Inner half of a toy robot's left thigh, which swings ±12° on the hip. Datum: the hip axis at the leg's seam; x to the heel, y up, w toward the torso.

- Hip shaft: Ø4.5 at (0, 0). The pelvis's side is at w = 14.
- Link shaft: Ø4.5 at (−10, 0), fixed to the torso. It must end the swing, with up to 141 N. It is pushed in blind, after the leg is closed, into a loose link's Ø7 sleeve that ends at w = 7.8.
- Rocker ball: Ø4.4 at (8.5, 0), w = 12.5; it moves the thigh.
- Knee: axis (3, −47). The boot's tongue reaches w = 11.5 and turns ±12°.
- Knee spring: 1 mm wire, 7.9 inside, 4.2 long, round the knee axis beside the tongue. Its upper leg stands at x = −1.5 up to y = −33.5 and pushes forward with up to 7 N. It must stay wound until the boot is in. Its front leg then presses up on the boot's Ø3 peg at (−7, −47), which reaches w = 17.6.
- A 5.9 × 4.5 plug passes near the hip.
- The outer half closes it at w = 0. It has a Ø2.5 dowel at (−16.4, −25), and a 2.2 × 6.5 screw goes in from its side at (3, −17). At the knee its Ø4.4 boss passes through the boot to w = 13 and takes a second such screw from the torso's side.

This half is mostly a wall with the right openings, moulded in ABS, 1.7 thick. Its hip face lies at w = 13.4, 0.6 off the pelvis.

The hip shaft runs in a Ø4.6 hole through a Ø7.2 boss, which a rib ties to the thigh's screw boss. Ahead of it an arc slot, 4.9 wide, lets the link shaft through, and its ends stop the swing at ±12°. There 141 N on 4.5 × 1.7 is 18 MPa. Behind that slot an arc guide 7.3 wide overlaps the link's sleeve by 2.5, so the shaft finds it in the closed leg. A window 4.6 high takes the rocker's ball, and a second arc slot, 5.1 wide, passes the plug.

At the knee a Ø7.2 boss carries the spring, with 4.8 of room beside the tongue. The upper leg bears on a post backed by a rib, since the push never stops. A second post keeps the other leg wound until the boot is laid in.

The model, in build123d:

```python
"""Left thigh inner.

Heights are from the boot's sole: the hip axis, the brief's datum, is at (-4, 131). The functions draw the half with Z = w; the last line mirrors it, so the result has Z = -w.
"""

import math
from bisect import bisect
from functools import cache
from itertools import accumulate
from build123d import *

WALL = 1.7
RIB = 1.2
SKIN_DRAFT, DRAFT, CORE_DRAFT, NOTCH_DRAFT = 2.5, 1.5, 0.6, 3.5
SECTIONS = 22  # of each loft
GROOVE_W, GROOVE_DEPTH = 0.8, 0.45
TOP = 40  # clear above every half shell
OUTER, INNER = 0, 1
PILOT_D, CLEAR_D, BOSS_D, WELL_D, WELL_BOSS_D = 1.75, 2.5, 4.4, 4.8, 7.2
SPIGOT, SEAT, SOCKET_D = 1.2, 1.3, 4.7  # each boss enters its well, which locates the halves
PEG_D = 2.5
LEAD_IN = 0.5
HIP, KNEE, LINK_AHEAD, STRIDE = (-4, 131), (-1, 84), 10, 12
THIGH = [(65, -25, 7, 16.6, 21.7, 2.4), (72, -25.6, 8.8, 16.2, 21.7, 2.4), (82, -26.2, 10, 14.7, 21.8, 2.4), (90, -25.8, 10.2, 14, 22.2, 2.5),
         (100, -27, 10.2, 13.8, 22.5, 2.6), (111, -27.4, 10.4, 13.4, 22, 2.7), (122, -25.6, 10.8, 11.7, 20, 3), (131, -22.4, 10.4, 9.2, 17.5, 3.3),
         (138, -17.8, 7.6, 6.2, 15, 3.3), (141.5, -13.4, 4, 3.8, 12.4, 3.2), (143.2, -8.5, -0.5, 2.6, 7, 3)]
HIP_FACE, HIP_STEP_Y = 13.4, 123
KNEE_R, KNEE_CAP, KNEE_LINE = 17, 42, 6  # the cap's underside climbs at that angle from the cheek
THIGH_EDGES = ([(134, 4.6), (126, 6.6), (116, 8.6), (106, 9.4), (96, 9.6), (87.8, 9.6)],  # of the front plate: height, distance from the seam
               [(137, 8), (131, 8.4), (126, 9), (120, 11.8), (113, 14.4), (105, 15.2), (96, 15.2), (88, 15.2)])
KNEE_DISC_D, KNEE_DISC_Z = 18, (17, 23.4)
TONGUE_Z, TONGUE_PLAY = (7.5, 11.5), 0.3
SHAFT_D = 4.5
SHAFT_PLAY = 0.1
HIP_BOSS_D = 7.2
LEAD_WAY_R, LEAD_WAY_W, LEAD_WAY_SWING = 6.3, 5.1, 26  # the motor's plug passes through it
THIGH_SCREW, THIGH_DOWEL = (-1, 114, 17), (-20.4, 106)
SLEEVE_D = 7
GUIDE_Z = 5.3
SPRING_WIRE = 1
SPRING_R = 4.45
SPRING_LEG = 13.5
SPRING_Z = 14.2
SPRING_ROOM = 4.8
SPRING_PEG_D = 3
POST_RIB_L = 4.5
ROCKER_BEHIND = 8.5
ROCKER_BALL_D = 4.4


def tan(degrees):
    return math.tan(math.radians(degrees))


def polar(r, degrees, about=(0, 0)):
    return about[0] + r * math.cos(math.radians(degrees)), about[1] + r * math.sin(math.radians(degrees))


def blend(rows, steps=12):
    """Many rows on curves that pass through the given ones and never overshoot them."""
    runs = [math.hypot(b[0] - a[0], max(abs(v - u) for u, v in zip(a[1:4], b[1:4]))) for a, b in zip(rows, rows[1:])]
    rates = [[(v - u) / h for u, v in zip(a, b)] for a, b, h in zip(rows, rows[1:], runs)]
    slopes = [rates[0], *([2 * p * q / (p + q) if p * q > 0 else 0 for p, q in zip(a, b)] for a, b in zip(rates, rates[1:])), rates[-1]]
    return [[(1 + 2 * t) * (1 - t) ** 2 * a + t * (1 - t) ** 2 * h * p + t * t * (3 - 2 * t) * b + t * t * (t - 1) * h * q
             for a, b, p, q in zip(rows[k], rows[k + 1], slopes[k], slopes[k + 1])]
            for k, h in enumerate(runs) for t in (i / steps for i in range(steps))] + [list(rows[-1])]


def read(table, keys, key):
    """The row of a table at that key."""
    k = min(max(bisect(keys, key), 1), len(keys) - 1)
    t = min(max((key - keys[k - 1]) / (keys[k] - keys[k - 1]), 0), 1)
    return [a + (b - a) * t for a, b in zip(table[k - 1], table[k])]


def sunk(table, inset):
    """The rows of the surface that lies inset below the skin, or above it if that is negative."""
    heights, pick, out = [r[0] for r in table], min if inset > 0 else max, []
    for y in heights:
        y += inset * (1 - 2 * (y - heights[0]) / (heights[-1] - heights[0]))
        near = [(read(table, heights, y + dy), dx) for dx, dy in (polar(inset, a) for a in range(-90, 91, 10))]
        out.append([y, -pick(-r[1] - d for r, d in near), pick(r[2] - d for r, d in near), pick(r[3] - d for r, d in near), read(table, heights, y)[4]])
    return out


def section(y, x0, x1, depth, fullness, rise, past=0.5):
    """One row as a closed outline: a drafted arch that starts just past the seam. Fullness: 2 is an ellipse, 4 nearly square."""
    middle, half, high, handle = (x0 + x1) / 2, (x1 - x0) / 2, depth + past, (8 * 2 ** (-1 / fullness) - 4) / 3
    flank = half - tan(SKIN_DRAFT) * handle * high
    side = [(half, 0), (flank, handle * high), (handle * flank, high)]
    poles = [Vector(middle + x, y + rise * (z - past), z - past) for x, z in [*side, *((-x, z) for x, z in side[::-1])]]
    return Wire([Edge.make_bspline(poles, [0, 0, 0, 0, 1, 1, 2, 2, 2, 2], 3), Edge.make_line(poles[-1], poles[0])])


def body(rows, half, inset=0.0, arch=0):
    """One half of a sculpted link, lofted along Y; with inset, the room inside it. arch: the angle at which its lower end climbs away from the seam."""
    table = blend([(*r[:3], r[3 + half], r[5]) for r in rows])
    table = sunk(table, inset) if inset else table
    run = [0, *accumulate(math.dist(a[:4], b[:4]) for a, b in zip(table, table[1:]))]
    even = [read(table, run, run[-1] * k / SECTIONS) for k in range(SECTIONS + 1)]
    flares = [math.sin(math.atan2(b[2] - b[1] - a[2] + a[1], 2 * (b[0] - a[0]))) for a, b in zip(even, even[2:])]
    solid = Solid.make_loft([section(*row, tan(DRAFT) * flare) for row, flare in zip(even, [1, *flares, -1])])
    solid = solid.split(Plane.XY.offset(-0.2 if inset > 0 else 0), Keep.TOP)
    return solid.split(Plane((0, table[0][0] + 0.1, 0), z_dir=(0, 1, -tan(arch))), Keep.TOP) if arch else solid


def outline(corners):
    """A flat face through corners (x, y) or (x, y, radius)."""
    with BuildSketch() as sketch:
        Polygon(*[c[:2] for c in corners], align=None)
        for x, y, radius in (c for c in corners if len(c) > 2):
            fillet(sketch.vertices().sort_by_distance((x, y, 0))[0], radius)
    return sketch.face()


def slot(a, b, d):
    with BuildSketch() as sketch:
        with Locations(((a[0] + b[0]) / 2, (a[1] + b[1]) / 2)):
            SlotCenterToCenter(math.dist(a, b), d, rotation=math.degrees(math.atan2(b[1] - a[1], b[0] - a[0])))
    return sketch.face()


def box(x0, x1, y0, y1, radius=0):
    return outline([(x, y, radius) if radius else (x, y) for x, y in ((x0, y0), (x1, y0), (x1, y1), (x0, y1))])


def drafted(face, z0, z1, angle=CORE_DRAFT):
    """The face at z0, drawn to z1: it narrows on the way, or widens if the angle is negative."""
    way = (0, 0, math.copysign(1, z1 - z0))
    with BuildPart() as prism:
        extrude(Pos(0, 0, z0) * face, abs(z1 - z0), dir=way)
        if angle:
            draft([f for f in prism.faces() if abs(f.normal_at().Z) < 0.5], Plane((0, 0, z0), z_dir=way), angle)
    return prism.solid()


def post(at, d, z0, z1, angle=-CORE_DRAFT):
    """A round boss or hole, d across at z0: it widens toward z1, or narrows if the angle is positive."""
    plane, length = Plane((at[0], at[1], z0), x_dir=(0.6, 0.8, 0), z_dir=(0, 0, z1 - z0)), abs(z1 - z0)
    return Solid.make_cone(d / 2, d / 2 - length * tan(angle), length, plane) if angle else Solid.make_cylinder(d / 2, length, plane)


def hole(at, d, z0, z1):
    """A cored hole, d across at its far end z1 and a little wider at z0."""
    return post(at, d, z1, z0)


def rib(x0, x1, y0, y1, z0, z1=TOP):
    """A rib that hangs from the wall down to z0."""
    return drafted(box(x0, x1, y0, y1), z0, z1, -CORE_DRAFT)


def turned(profile, axis=Axis.Z):
    """A profile (radius, along) revolved about Z; or about Y, over the half above the seam."""
    with BuildPart() as round_part:
        if axis == Axis.Z:
            revolve(Plane.XZ * outline(profile), Axis.Z)
        else:
            revolve(outline(profile), Axis((0, 0, 0), (0, -1, 0)), 180)
    return round_part.solid()


def engraving(faces, below):
    """Cutters for panel lines: what the faces cover, down to the surface below."""
    return [s for f in faces for s in (drafted(f, 0, TOP, 0) - below).solids()]


def plate_edge(skin, line):
    """The cutter for a line on a steep flank that looks toward -X: a ledge, and behind it a wall that runs out along the draw."""
    feet = [(min(p.X for p, _ in skin.find_intersection_points(Axis((0, y, z), (1, 0, 0)))) + GROOVE_DEPTH + 0.1, y, z) for y, z in line]
    return Solid.make_loft([Wire.make_polygon([(x, y, z), (x + 5 * tan(SKIN_DRAFT), y, z + 5), (x - 3, y, z + 5), (x - 3, y, z)]) for x, y, z in feet])


def stroke(points, width=GROOVE_W):
    """A thin face along a line of points."""
    with BuildSketch() as sketch:
        for a, b in zip(points, points[1:]):
            add(slot(a, b, width))
    return sketch.face()


def lead_in(at, d, z, way):
    """The chamfer on the mouth of a hole, which lies at z and looks along way."""
    return post(at, d - 0.2, z - way * (LEAD_IN + 0.1), z + way * 0.1, -45)


def boss(at, drop=0.0, d=BOSS_D):
    """A boss that a screw cuts its thread in. Its tip enters the well of the other half, which ends drop past the seam."""
    return post(at, d, -drop - SPIGOT, TOP)


def boss_tip(at, drop=0.0, d=BOSS_D):
    return boss(at, drop, d).split(Plane.XY, Keep.BOTTOM)


def pilot(at, z0, z1):
    lead_in = [(0, z0 - 1), (PILOT_D / 2 + 0.3, z0 - 1), (PILOT_D / 2 + 0.3, z0), (PILOT_D / 2, z0 + 0.4), (PILOT_D / 2 - (z1 - z0 - 0.4) * tan(CORE_DRAFT), z1), (0, z1)]
    return Pos(at[0], at[1]) * turned(lead_in)


def well_boss(at, drop=0.0, d=WELL_BOSS_D):
    return post(at, d, drop if drop else -1, TOP)


def well(at, drop=0.0, socket=SOCKET_D):
    """The socket for the other half's boss, the screw's hole, and the well for its head."""
    floor, seat = drop + SPIGOT, drop + SPIGOT + SEAT
    return Pos(at[0], at[1]) * turned([(0, drop - 0.1), (socket / 2 + 0.15, drop - 0.1), (socket / 2, floor), (CLEAR_D / 2, floor), (CLEAR_D / 2, seat),
                                       (WELL_D / 2, seat), (WELL_D / 2 + (TOP - seat) * tan(CORE_DRAFT), TOP), (0, TOP)])


def mirrored(part, about):
    with BuildPart() as other:
        add(part.mirror(about))
    return other.part


KNEE_DROP = TONGUE_Z[INNER] + TONGUE_PLAY
SPRING_SLANT = math.degrees(math.asin((SPRING_R + SPRING_WIRE / 2 + SPRING_PEG_D / 2) / LINK_AHEAD))  # the front leg passes under the boot's peg
POST_R = SPRING_R + SPRING_WIRE / 2 + PEG_D / 2
SPRING_POST = (KNEE[0] - POST_R, KNEE[1] + SPRING_LEG - 4)
KEEPER_TURN = 90 + SPRING_SLANT - STRIDE - 2  # the keeper holds the spring wound until the boot is in, and is just clear of it at the end of the stride
SPRING_KEEPER = polar(SPRING_LEG - 1.2, KEEPER_TURN + 90, polar(POST_R, KEEPER_TURN, KNEE))


def arc_slot(radius, middle, swing, d):
    """A slot round the hip's axis."""
    with BuildSketch() as sketch:
        with BuildLine():
            arc = CenterArc(HIP, radius, middle - swing, 2 * swing)
        SlotArc(arc, d)
    return sketch.face()


def knee_profile(radius, cap):
    """The side view of the thigh: its cheeks end in an arc about the knee, and its cap climbs from them toward the front."""
    foot = polar(radius, 270 - cap, KNEE)
    tip, heel = polar(32, 180 - cap, foot), polar(radius, -20, KNEE)
    with BuildSketch() as sketch:
        with BuildLine():
            ThreePointArc(foot, polar(radius, -60, KNEE), heel)
            Polyline(heel, (heel[0] + 4, heel[1] + 11), (heel[0] + 4, 150), (tip[0], 150), tip, foot)
        make_face()
    return sketch.face()


def thigh_body(half, inset=0.0):
    with BuildPart() as thigh:
        add(body(THIGH, half, inset))
        add(drafted(knee_profile(KNEE_R - inset, KNEE_CAP), -1, 30, 1), mode=Mode.INTERSECT)
        d, z = KNEE_DISC_D / 2 - inset, KNEE_DISC_Z[half] - inset
        add(Pos(*KNEE) * turned([(0, 1), (d + 0.4, 1), (d, z) if inset else (d, z, 1), (0, z)]))
        if half == INNER:  # the step that clears the pelvis
            face, y = HIP_FACE - inset, HIP_STEP_Y - inset * 0.4
            with BuildSketch(Plane.YZ):
                add(outline([(150, face), (y, face), (y - 15, face + 13), (150, face + 13)]))
            extrude(amount=40, both=True, mode=Mode.SUBTRACT)
    return thigh.part


def tongue_notch(half):
    return drafted(outline([(-21.7, 60), (14, 60), (14, KNEE[1] + 2.2), (-21.7, KNEE[1] - 0.3)]), -1, TONGUE_Z[half] + TONGUE_PLAY + 0.1, NOTCH_DRAFT)


def thigh_lines(half):
    """The arch over the knee cap, and the edge of the front plate that stands on it."""
    foot = polar(KNEE_R - KNEE_LINE, 270 - KNEE_CAP, KNEE)
    arch = engraving([stroke([polar(14, 180 - KNEE_CAP, foot), polar(30, 180 - KNEE_CAP, foot)])], body(THIGH, half, GROOVE_DEPTH))
    return [*arch, plate_edge(body(THIGH, half), THIGH_EDGES[half])]


def thrust_ribs(z, reach):
    """A cross round the knee's boss, on which the boot or the spring bears."""
    return [Pos(*KNEE) * Rot(0, 0, a) * rib(-reach, reach, -RIB / 2, RIB / 2, z) for a in (0, 90)]


@cache
def thigh_inner():
    """Its guide traps the sleeve of the leg link behind the link shaft's slot, so that the shaft finds it in the closed leg."""
    rocker, spring_foot = (HIP[0] + ROCKER_BEHIND, HIP[1]), SPRING_Z - SPRING_ROOM / 2
    guide = lambda more: arc_slot(LINK_AHEAD, 180, STRIDE, SLEEVE_D + 0.3 + more)
    with BuildPart() as room:
        add(thigh_body(INNER, WALL))
        add([post(HIP, HIP_BOSS_D, -1, TOP), boss(THIGH_SCREW), post(THIGH_DOWEL, PEG_D + 2.4, -1, TOP), well_boss(KNEE, KNEE_DROP)], mode=Mode.SUBTRACT)
        add(drafted(slot(HIP, THIGH_SCREW[:2], RIB), 2, TOP, -CORE_DRAFT), mode=Mode.SUBTRACT)  # stays the hip's boss
        add(drafted(guide(2 * RIB), GUIDE_Z, TOP, -CORE_DRAFT) - drafted(guide(0), HIP_FACE - WALL, GUIDE_Z - 1, -CORE_DRAFT), mode=Mode.SUBTRACT)
        add([*(post(at, PEG_D - 0.05, spring_foot, TOP) for at in (SPRING_POST, SPRING_KEEPER)), *thrust_ribs(spring_foot + SPRING_ROOM, SPRING_R + SPRING_WIRE / 2)], mode=Mode.SUBTRACT)
        add(Pos(*SPRING_POST) * rib(-POST_RIB_L, 0, -RIB / 2, RIB / 2, spring_foot), mode=Mode.SUBTRACT)  # backs the post against the spring's leg
    with BuildPart() as shell:
        add(thigh_body(INNER))
        add(thigh_lines(INNER), mode=Mode.SUBTRACT)
        add(tongue_notch(INNER) - post(KNEE, 12, -2, TOP, 0), mode=Mode.SUBTRACT)
        add(room.part, mode=Mode.SUBTRACT)
        add(boss_tip(THIGH_SCREW))
        add([hole(HIP, SHAFT_D + SHAFT_PLAY, -1, HIP_FACE + 1), lead_in(HIP, SHAFT_D + SHAFT_PLAY, HIP_FACE, 1), post(THIGH_DOWEL, PEG_D + 0.2, -1, 11, CORE_DRAFT)], mode=Mode.SUBTRACT)
        add([pilot(THIGH_SCREW, -SPIGOT, THIGH_SCREW[2]), well(KNEE, KNEE_DROP)], mode=Mode.SUBTRACT)
        stop = STRIDE - math.degrees(0.2 / LINK_AHEAD)
        ways = [arc_slot(LINK_AHEAD, 180, stop, SHAFT_D + 0.4),  # for the link shaft: its ends are the hip's stops
                arc_slot(LEAD_WAY_R, 90, LEAD_WAY_SWING, LEAD_WAY_W),
                slot((rocker[0] - 0.2, rocker[1]), (rocker[0] + 0.3, rocker[1]), ROCKER_BALL_D + 0.2)]  # for the rocker
        add([drafted(way, HIP_FACE - 4, TOP, 0) for way in ways], mode=Mode.SUBTRACT)
    return shell.part


part = thigh_inner()
half = INNER
side = 1

result = part if (half == OUTER) == (side > 0) else mirrored(part, Plane.XY)
```
